Inside the rotor of a small drone motor, fourteen magnets face inward to a wound core. A ring behind them has to close the magnetic path from each magnet to the next and hold them against centrifugal force.

Heights are from the motor's mounting face:
- The magnets stand from 5.2 to 12.2 mm, with their backs on a 25.36 mm diameter. Each is 4.2 mm wide and weighs 0.33 g. They are bonded.
- The rotor's aluminium top has a 25.36 mm spigot, from 10.2 to 13.2 mm, under a shoulder 27.2 mm across. Below 12.2 mm the spigot is only fingers, which stand between the magnets.
- A fixed cable sleeve passes below, with its top at 3.4 mm.
- Speed is up to 44,100 rpm, unloaded on a full battery, outdoors.
- Weight at this radius slows throttle response.

Number needed: 1,200 a year.

The magnetic path asks for soft iron, and mild steel S235 is the cheap form of it. The ring is turned, bored and parted from tube. It is coated outside against rust; the bore stays bare for the epoxy.

The bore is 25.4 mm, 0.04 mm over magnets and spigot for the bond. The outside is flush with the shoulder at 27.2 mm, so the wall is 0.9 mm. It carries half a magnet's flux: at 0.8 T in the gap that is 0.8 × 2.1 / 0.9 = 1.9 T, close to saturation. A thicker wall would carry more but add weight at the rim.

At full speed the ring's own hoop stress is 7,850 × 60.7² = 29 MPa. The magnets add 186 N over 7.2 mm², or 26 MPa. Together that is 55 MPa, which is far below the steel's 235 MPa.

The ring is 8 mm high. It covers the magnets' full 7 mm and one more up to the shoulder, and ends 1.8 mm above the cable sleeve.

The model, in FreeCAD:

```python
"""Flux ring."""

import FreeCAD as App
import Part
from FreeCAD import Vector

BELL_D, RING_BORE, RING_H = 27.2, 25.4, 8
RIM_Z = 13.2
LEAD_IN = 0.3


def section(points):
    """Half the section of a turned piece, from (diameter, z) points."""
    corners = [Vector(d / 2, 0, z) for d, z in points]
    return Part.Face(Part.makePolygon(corners + corners[:1]))


low, edge = RIM_Z - RING_H, LEAD_IN / 2
ring = section([
    (RING_BORE, low),
    (BELL_D - 2 * edge, low),
    (BELL_D, low + edge),
    (BELL_D, RIM_Z - edge),
    (BELL_D - 2 * edge, RIM_Z),
    (RING_BORE + 2 * edge, RIM_Z),
    (RING_BORE, RIM_Z - edge),
]).revolve(Vector(0, 0, 0), Vector(0, 0, 1), 360)

result = ring
Part.show(result)
```
